Design the lid of a pressure cooker, held down only at its centre. Heights are from the pot's rim.

- Rim: 268 mm outside diameter. The lid centres on it.
- Gasket: 9.5 high free, squeezed by 1.5, sealing at radius 131. It must stay in the lid when this is lifted.
- Steam: 100 kPa, 125 °C.
- Centre: a stud with a 12 mm square neck, corners of radius 2, and a 27 mm head sealing underneath. A 104 mm disc, formed to the lid's top, presses down with 6.6 kN.
- Vent, exactly upright, at x 15.5, y −78: M12 shank, 17 mm hexagon collar on top, 19 mm hexagon nut below.
- Safety valve at x 0, y 87: M12 shank; it may lean.
- Passes between two hooks 297 mm apart.
- 30,000 a year.

Steam lifts the whole lid while only the middle is held, which would bend a flat sheet badly. I make it a 12.5° cone that carries the load mostly in its own plane, in aluminium 5052-H32, 3.04 mm thick. The estimated peak is 150 MPa against a yield of 193. The centre stays level so that the stud's head can seal.

The upright vent needs a level seat on this slope. A land, half raised and half sunk, is flat to a radius of 9.9 mm, just enough for the hexagon's corners. The safety valve's hole is simply square to the cone.

At the edge the sheet rises to a gasket channel with its roof 8 mm over the rim: 9.5 less the 1.5 of squeeze. The skirt, 278 mm across, reaches 5.2 mm below the rim. It is rolled in under the gasket to keep it, and flares again to find the rim.

It is blanked, drawn and pierced. The bead is rolled afterwards, because a draw cannot make an undercut.

The model, in FreeCAD:

```python
"""Lid."""

import FreeCAD as App
import Part
from FreeCAD import Vector
from math import copysign, cos, hypot, radians, sin, tan

LID_R, LID_T, LID_FILLET, SKIRT = 139, 3.04, 3, 6
GROOVE_R, GROOVE_Z, GROOVE_SLOPE = 129.7, 8, 60  # inside of the bead
DOME_Z, DOME_FLAT, DOME_R, DOME_SLOPE = 23, 15, 100, 12.5  # underside of the dome, a cone that carries the clamp's load
LAND_R, LAND_SLOPE = 10.5, 35  # level seat of the vent tube, half raised and half sunk
CATCH_Z, CATCH_DEPTH = (4.2, 0.6), 1.8  # the skirt is rolled in under the gasket, and flares again to find the rim
DISC_T = 6.35
DISC_TOP = DOME_Z + LID_T + DISC_T
STUD_CORNER = 2
LID_HOLE = 12.2
VENT_X, VENT_Y = 15.5, -78
VALVE_Y = 87


def outline(rows):
    """A closed wire through the corners (u, v) or (u, v, radius); the first and last corners are sharp."""
    points = [Vector(row[0], 0, row[1]) for row in rows]
    edges = []
    last = points[0]
    for i, row in enumerate(rows[1:], 1):
        corner = points[i]
        if len(row) == 2:
            edges.append(Part.LineSegment(last, corner).toShape())
            last = corner
            continue
        r = row[2]
        a = (points[i - 1] - corner).normalize()
        b = (points[i + 1] - corner).normalize()
        half = a.getAngle(b) / 2
        start = corner + a * (r / tan(half))
        middle = corner + (a + b).normalize() * (r / sin(half) - r)
        end = corner + b * (r / tan(half))
        edges.append(Part.LineSegment(last, start).toShape())
        edges.append(Part.Arc(start, middle, end).toShape())
        last = end
    edges.append(Part.LineSegment(last, points[0]).toShape())
    return Part.Wire(edges)


def shifted(rows, by):
    """The other skin of a sheet: the same run of corners, moved to its left."""
    points = [Vector(*row[:2]) for row in rows]
    ways = [(b - a).normalize() for a, b in zip(points, points[1:])]
    skin = []
    for row, point, a, b in zip(rows, points, ways[:1] + ways, ways + ways[-1:]):
        point = point + Vector(-a.y - b.y, a.x + b.x) * (by / (1 + a.dot(b)))
        skin.append((point.x, point.y, *(r - by * copysign(1, a.cross(b).z) for r in row[2:])))
    return skin


def turned(rows):
    """A solid of revolution from its half section (r, z)."""
    return Part.makeSolid(Part.Face(outline(rows)).revolve(Vector(0, 0, 0), Vector(0, 0, 1), 360))


def dome(r):
    """Height of the lid's top over the rim."""
    return DOME_Z + LID_T / cos(radians(DOME_SLOPE)) - (r - DOME_KNEE) * DOME_FALL


DOME_KNEE = DOME_FLAT + DOME_R * tan(radians(DOME_SLOPE / 2))
DOME_FALL, GROOVE_RISE = tan(radians(DOME_SLOPE)), tan(radians(GROOVE_SLOPE))
TROUGH_R = (DOME_Z - GROOVE_Z + DOME_KNEE * DOME_FALL + GROOVE_R * GROOVE_RISE) / (DOME_FALL + GROOVE_RISE)
LID_BORE = LID_R - LID_T
LID_TOP = [(0, DOME_Z), (DOME_KNEE, DOME_Z, DOME_R), (TROUGH_R, DOME_Z - (TROUGH_R - DOME_KNEE) * DOME_FALL, LID_FILLET + LID_T),
           (GROOVE_R, GROOVE_Z, LID_FILLET), (LID_BORE, GROOVE_Z, LID_FILLET)]
LID_SKIRT = [(LID_BORE, CATCH_Z[0], LID_FILLET), (LID_BORE - CATCH_DEPTH, CATCH_Z[1], LID_FILLET + LID_T), (LID_BORE, -SKIRT)]
LAND_Z = dome(hypot(VENT_X, VENT_Y))
VENT_SEAT = Vector(VENT_X, VENT_Y, LAND_Z), Vector(0, 0, 1)
VALVE_SEAT = Vector(0, VALVE_Y, dome(VALVE_Y)), Vector(0, sin(radians(DOME_SLOPE)), cos(radians(DOME_SLOPE)))


def lid_form(by):
    """All that lies under the lid's underside, grown by a thickness."""
    skin = shifted(LID_TOP + LID_SKIRT, by)

    def land(grown, way):
        r = LAND_R + grown * tan(radians(LAND_SLOPE / 2))
        rows = [(0, 0), (r, 0, 2 + grown), (r + 6 / tan(radians(LAND_SLOPE)), 6 * way), (0, 6 * way)]
        return turned(rows).translated(Vector(VENT_X, VENT_Y, LAND_Z - LID_T + by))

    form = turned(skin + [(0, skin[-1][1])])
    return form.fuse(land(by, -1)).cut(land(LID_T - by, 1)).removeSplitter()


stud_hole = Part.makeBox(LID_HOLE, LID_HOLE, DISC_TOP, Vector(-LID_HOLE / 2, -LID_HOLE / 2, 0))
stud_hole = stud_hole.makeFillet(STUD_CORNER, [e for e in stud_hole.Edges if e.BoundBox.ZLength > DISC_TOP / 2])

lid = lid_form(LID_T).cut(lid_form(0)).cut(stud_hole)
for point, axis in (VENT_SEAT, VALVE_SEAT):
    lid = lid.cut(Part.makeCylinder(LID_HOLE / 2, 4 * LID_T, point - axis * (2 * LID_T), axis))

result = lid
Part.show(result)
```
